- Job: a diagonal that keeps a 4 m tower wall from racking when the tower brakes along its rails.
- Neighbours: two parallel upright posts, 60 x 60 mm, with facing sides 300 mm apart. Each facing side has two 8.2 mm slots along its length, 30 mm apart. The diagonal works on the slot 15 mm from the post's inner edge and may not stand out past that edge.
- Angle: 45 degrees. Diagonals follow each other every 400 mm up the wall and alternate in direction.
- Load: 1.3 kN along the member, push or pull. That is 1.8 kN at an end stop, shared by two bays, times √2.
- It must go in after the posts are in place, from the open side.
- Dry hall with lint.
- 32 a year.

The piece carries a modest force, so the joint at each post matters more than the bar. I take 30 x 30 mm slotted 6063 profile. Centred on a slot 15 mm from the post's edge, it ends flush with that edge.

Both ends are sawn at 45 degrees and parallel to each other, since the posts are parallel. The centreline is 300 x √2 = 424 mm long. Each end has a 6.6 mm hole square to the mitre, so an M6 screw pulls the cut face flat onto the post. An 11 mm counterbore makes the head's seat 10 mm above the mitre and runs out through the bar's side, where a key can reach it. On the cut face, the holes sit 6 mm from the centreline, toward the blunt corner.

A saw stop and one drilling jig make all of them. Turned over, the same piece serves both directions of slope.

The part in CadQuery (millimetres):

```python
"""Lacing: drawn along z with its middle at the origin and the wall's plane in x-z; in the tower it leans at 45 degrees, with its mitres upright on the posts."""

import math
import cadquery as cq

CELL = 30
SERIES = {
    CELL: dict(mouth=8.2, lip=2.1, room=16.5, upright=5.4, floor=9.2, depth=9, core=6.8, corner=2),
}
POST = 2 * CELL
CLEAR = {6: 6.6}
SINK = {6: (11, 6.5)}
END_Y = 720
BAY_Y = 360
LADDER = END_Y - BAY_Y - POST
BRACE_GRIP, BRACE_HEEL = 10, 6  # a brace's screw: seat above the mitre, offset toward the heel
BOTH = (-1, 1)


def profile_bar(length, cell=CELL):
    """Slotted profile of one cell: a slot to each outer cell face and a core in the middle."""
    s = SERIES[cell]
    half = [(s["mouth"] / 2, -1), (s["mouth"] / 2, s["lip"]), (s["room"] / 2, s["lip"]), (s["room"] / 2, s["upright"]), (s["floor"] / 2, s["depth"])]
    outline = half + [(-u, v) for u, v in reversed(half)]
    slot = (
        cq.Workplane("XY", origin=(0, 0, -length / 2))
        .polyline([(u, v - cell / 2) for u, v in outline])
        .close()
        .extrude(length)
    )
    body = cq.Workplane("XY").box(cell, cell, length).edges("|Z").fillet(s["corner"])
    for turn in (0, 90, 180, 270):
        body = body.cut(slot.rotate((0, 0, 0), (0, 0, 1), turn))
    return body.faces(">Z").workplane(origin=(0, 0, 0)).hole(s["core"])


def brace_seats(leg):
    """The two screw seats of a mitred brace; each looks away from its mitre, with x along the slot below."""
    seats = []
    for end in BOTH:
        x = end * (BRACE_GRIP - BRACE_HEEL) / math.sqrt(2)
        z = end * (leg - BRACE_GRIP - BRACE_HEEL) / math.sqrt(2)
        seats.append(cq.Plane(origin=(x, 0, z), xDir=(-end, 0, -end), normal=(end, 0, -end)))
    return seats


leg = LADDER
half = leg / math.sqrt(2)

# both ends mitred at 45 degrees, parallel to each other
mitred = (
    cq.Workplane("XZ")
    .polyline([(-CELL, -half - CELL), (CELL, -half + CELL), (CELL, half + CELL), (-CELL, half - CELL)])
    .close()
    .extrude(CELL, both=True)
)
bar = profile_bar(2 * (half + CELL)).intersect(mitred)

for seat in brace_seats(leg):
    bar = bar.cut(cq.Workplane(seat).circle(SINK[6][0] / 2).extrude(POST))
    bar = bar.cut(cq.Workplane(seat).circle(CLEAR[6] / 2).extrude(CELL / 2, both=True))

result = bar
```
